Two legs of a crop sprayer's landing gear need a tie between them that also carries a small radar. The legs are 25 mm tubes whose axes stand 224.5 mm to each side of the tie's middle; a split clamp on each leg has an 18 mm bore for the tie and reaches 52 mm inward from the leg's axis. Two radar collars, also bored for 18 mm and 12 mm wide, sit 36 mm to each side of the middle. A hard landing pulls the tie with about 120 N, and people will lift the craft by it with 300 N at mid-span. It is wetted by fertiliser, and 800 are needed a year.

Lifting governs here, not landing. Between the clamps' inner ends the free span is 345 mm, so 300 N in the middle gives 300 × 345 / 4 = 26 N m.

The clamps fix the outside at 18 mm. With a 1.5 mm wall the section modulus is 296 mm³ and the stress 87 MPa, about a third of the yield of 6061-T6. A solid bar would weigh more than three times as much for strength that nothing uses.

The tube is sawn to 416 mm. Each end stops short of the leg, yet has about 35 mm inside its clamp. It has no holes: clamps and collars grip it by friction, so the radar can be turned to its angle before it is tightened. Anodising protects it from fertiliser.

CAD program (FreeCAD, mm):

```python
"""Cross tube."""

import FreeCAD as App
import Part
from FreeCAD import Vector

ARM_Z = 566  # height of the arms' and the beams' middle
ROOT_X, ROOT_Y = 205, 276  # where an arm leaves its corner
SWEEP = 36.5  # of an arm from abeam
ARMS = [("nose", 1), ("nose", -1), ("tail", 1), ("tail", -1)]  # end and side
WAY = {"nose": -1, "tail": 1}
CORNER_H = 52
LEG_SEAT = (-22, 32)
SKID_D = 25
LEG_SPLAY = 15.5  # from upright, along the arm's heading
TEE_Z = 288
CROSS_TUBE_D = 18
CROSS_TUBE_WALL = 1.5


def rod(at, way, d, length):
    return Part.makeCylinder(d / 2, length, at, way)


def inward(arm):
    """+1 if the middle of the body lies to the left of the arm."""
    end, side = ARMS[arm]
    return -side * WAY[end]


def arm_frame(arm):
    end, side = ARMS[arm]
    heading = WAY[end] * SWEEP
    return App.Placement(
        Vector(side * ROOT_X, WAY[end] * ROOT_Y, ARM_Z),
        App.Rotation(Vector(0, 0, 1), heading if side > 0 else 180 - heading),
    )


def direction(frame, *way):
    return frame.Rotation.multVec(Vector(*way))


def leg_frame(arm):
    """At the top of a leg, Z up the leg, X outward."""
    return arm_frame(arm) * App.Placement(
        Vector(LEG_SEAT[0], -inward(arm) * LEG_SEAT[1], -CORNER_H / 2),
        App.Rotation(Vector(0, 1, 0), -LEG_SPLAY),
    )


def on_leg(arm, z):
    top, way = leg_frame(arm).Base, direction(leg_frame(arm), 0, 0, 1)
    return top + way * ((z - top.z) / way.z)


TEE_AT = on_leg(2, TEE_Z)

half = TEE_AT.x - SKID_D / 2 - 4
start, along = Vector(-half, 0, 0), Vector(1, 0, 0)
tube = rod(start, along, CROSS_TUBE_D, 2 * half)
tube = tube.cut(rod(start, along, CROSS_TUBE_D - 2 * CROSS_TUBE_WALL, 2 * half))

result = tube
Part.show(result)
```
